- Wheel of the last compound gear in a servo.
- It is driven by a hardened 12-tooth pinion: module 0.4, 20°, shift +0.3, thinned by 0.02, axis 8.4 mm away. The ratio is 2.5.
- It turns a hardened pinion on its own axis: 11 teeth, module 0.5, shift +0.35, thinned by 0.02. These teeth run on into the wheel as a stub, topped to Ø5.9.
- Heights from the shoulder where that stub starts: stub end at 2.2, case ceiling at 2.55, and another wheel turning just below, at −0.5.
- Torque 0.24 N·m at stall, 540 rpm, shocks when the servo's arm is knocked.
- Little free play is allowed.
- 2,000 a year; greased.

For 2.5:1 against 12 teeth the wheel has 30, module 0.4, shifted in by 0.3 so that the centres stay at 8.4 mm. At stall it takes 0.24 / 0.006 = 40 N. Over a 2.2 mm face that is about 1,100 MPa on the flanks and 160 MPa at the roots. 42CrMo4 at about 30 HRC dents only from some 1,500 MPa and can be hobbed as delivered, so the wheel needs no heat treatment that could distort it.

It is a flat disc as thick as the stub is long, which uses the height between the lower wheel and the ceiling. The hole is broached to the form of the stub's 11 teeth. Its outer corners are 0.015 mm smaller than the stub across the tips, so it presses on there and centres itself, while the flanks carry the torque.

The teeth are thinned by only 0.008 mm, since the mating pinion already gives 0.02 mm.

CAD program (FreeCAD, mm):

```python
"""Third wheel."""

from math import acos, cos, degrees, pi, radians, sin, tan

import FreeCAD as App
import Part
from FreeCAD import Vector


class Gear:
    """Involute spur teeth, 20 degrees; backlash is what each tooth is thinned by."""

    def __init__(self, module, teeth, shift, backlash):
        self.module = module
        self.teeth = teeth
        self.shift = shift
        self.backlash = backlash

    @property
    def pitch_d(self):
        return self.module * self.teeth

    @property
    def tip_d(self):
        return self.pitch_d + 2 * self.module * (1 + self.shift)

    @property
    def root_d(self):
        return self.pitch_d - 2 * self.module * (1.25 - self.shift)


PRESSURE_ANGLE = 20
WHEEL_3 = Gear(0.4, 30, -0.3, 0.008)
PINION_3 = Gear(0.5, 11, 0.35, 0.02)
WHEEL_3_W = 2.2
STUB_3_D = 5.9
PILOT_3_D = 5.2
STUB_PRESS = 0.015  # the press narrows the pinion's bore by 0.008, so the pinion gets its bearing bush only afterwards


def polar(r, angle):
    return Vector(r * cos(radians(angle)), r * sin(radians(angle)), 0)


def half_tooth(gear, r):
    """Half the angle that a tooth spans at a radius."""
    pressure = radians(PRESSURE_ANGLE)
    roll = acos(min(1, gear.pitch_d / 2 * cos(pressure) / r))
    thick = pi / 2 + 2 * gear.shift * tan(pressure) - gear.backlash / gear.module
    return degrees(thick / gear.teeth + tan(pressure) - pressure - tan(roll) + roll)


def gear_outline(gear):
    """Involute flanks and round roots, with a tooth on +X."""
    root, tip, pitch = gear.root_d / 2, gear.tip_d / 2, 360 / gear.teeth
    foot = max(gear.pitch_d / 2 * cos(radians(PRESSURE_ANGLE)), root + 0.4 * gear.module)
    radii = (foot, foot + 0.4 * (tip - foot), tip)
    edges = []
    for at in (k * pitch for k in range(gear.teeth)):
        rising, falling = [[polar(r, at + side * half_tooth(gear, r)) for r in radii] for side in (-1, 1)]
        arcs = (
            rising,
            [rising[-1], polar(tip, at), falling[-1]],
            falling[::-1],
            [falling[0], polar(root, at + pitch / 2), polar(foot, at + pitch - half_tooth(gear, foot))],
        )
        edges += [Part.Arc(*points).toShape() for points in arcs]
    return Part.Wire(edges)


def stub_socket(pinion, stub_d, pilot_d, play):
    """Corners of the broached hole that takes a pinion's stub; a press is a negative play, and bears on the tips only."""
    inner, outer = pilot_d / 2, (stub_d + play) / 2
    flank = [(r, half_tooth(pinion, r) + degrees(max(play, 0) / 2 / r)) for r in (inner, (inner + outer) / 2, outer)]
    tooth = [(r, -half) for r, half in flank] + [(outer, 0)] + flank[::-1]
    return [polar(r, 360 * k / pinion.teeth + at) for k in range(pinion.teeth) for r, at in tooth]


SOCKET_3 = stub_socket(PINION_3, STUB_3_D, PILOT_3_D, -STUB_PRESS)


def flat_wheel(gear, width, socket):
    blank = Part.Face(gear_outline(gear)).extrude(Vector(0, 0, width))
    hole = Part.Face(Part.makePolygon(socket + socket[:1])).extrude(Vector(0, 0, width))
    return blank.cut(hole)


def make_third_wheel():
    return flat_wheel(WHEEL_3, WHEEL_3_W, SOCKET_3)


result = make_third_wheel()
Part.show(result)
```
